The left side of a low warehouse carrier, as you stand facing its nose, needs a cover over its frame, wheels and wiring. It comes off for service. Heights are from the floor and lengths from the nose, in mm.

- The frame's outer faces lie in one plane, with M5 threads at a height of 295 (lengths 426, 614, 980, 1328), at 175 (470, 790, 1180) and at 105 (520, 1160). They sit in a weldment and may be a little out of place. The frame's lowest tubes end at 40.
- Above, the deck's edge hangs down to 321.
- Ahead, the nose cover ends at 399. Below that, a skirt with its top at 80 runs back to 540.
- The vehicle ends at 1350. Nothing may hang lower than 25.
- Feet and totes will bump its lower edge.
- Painted to match the deck, 200 a year.

It is a large, flat, lightly loaded cover, so I use 1.5 mm DC01, laser-cut and bent once, then powder coated.

The outline leaves 1 mm to deck and skirt. It starts at 401 and steps down behind the skirt at 541. The upper edge is at 320.

A free edge of 1.5 mm sheet near the floor would buckle at the first kick. So the foot is turned in by 25 mm from 541 to the tail, at a height of 25. That stiffens it and puts a bend, not a cut edge, where shoes touch it. The flange passes under the frame, and its free corners are rounded to 6.

The nine screw holes are slots of 11 x 6.6, lying lengthwise. An M5 screw can shift 3 mm along and 0.8 up or down, which takes up the scatter of the welded frame.

CAD program (CadQuery, mm):

```python
"""Left panel."""

import cadquery as cq

length = 1350
seam_y = 400  # between cowl and deck
seam_gap = 1
skirt_z = 25  # ground clearance
deck_hem_z = 321
cover_slot = 11
skin_t = 1.5  # sheet thickness
side_flange = 25
skin_screw_z, low_screw_z = 295, 105
rail_screw_ys = (470, 790, 1180)
base_z = 80
base_end = 540
tube_size = 40
ladder_z = 175
frame_end = 1348
deck_beam_y, beam_pitch = 980, 188
rear_hanger_y = 1160
swivel_y = 520
LOOSE = {4: 5.5, 5: 6.6, 6: 8}  # where the thread lies in a weldment

half_tube = tube_size / 2
rear_cross_y = frame_end - half_tube
drive_beam_ys = (swivel_y - beam_pitch / 2, swivel_y + beam_pitch / 2)
upright_ys = (*drive_beam_ys, deck_beam_y, rear_cross_y)
hangers = ((1, swivel_y), (-1, swivel_y), (-1, rear_hanger_y))  # side (-1 is the left) and y
deck_y = seam_y + seam_gap


def lower_flange(wide, start, end):
    """The turned-in foot of a panel whose outer face is z = 0."""
    bend = 2 * skin_t  # outside radius
    return (
        cq.Workplane("YZ", origin=(start, 0, 0))
        .moveTo(skirt_z, wide)
        .lineTo(skirt_z, bend)
        .tangentArcPoint((skirt_z + bend, 0), relative=False)
        .lineTo(skirt_z + wide, 0)
        .lineTo(skirt_z + wide, skin_t)
        .lineTo(skirt_z + bend, skin_t)
        .tangentArcPoint((skirt_z + skin_t, bend), relative=False)
        .lineTo(skirt_z + skin_t, wide)
        .close()
        .extrude(end - start)
    )


def side_panel(side):
    """x runs aft and y up."""
    top, step_y, step_z, foot = deck_hem_z - seam_gap, base_end + seam_gap, base_z + seam_gap, skirt_z + 2 * skin_t
    outline = [(deck_y, step_z), (step_y, step_z), (step_y, foot), (length, foot), (length, top), (deck_y, top)]
    slots = [
        *[(y, skin_screw_z) for y in upright_ys],
        *[(y, ladder_z) for y in rail_screw_ys],
        *[(y, low_screw_z) for s, y in hangers if s == side],
    ]
    skin = cq.Workplane("XY").polyline(outline).close().extrude(skin_t).edges("|Z and >Y").fillet(3)
    holes = cq.Workplane("XY").pushPoints(slots).slot2D(cover_slot, LOOSE[5]).extrude(skin_t)
    return skin.cut(holes).union(lower_flange(side_flange, step_y, length))


# round the flange corners
result = side_panel(-1).edges("|Y and >Z").fillet(6)
```
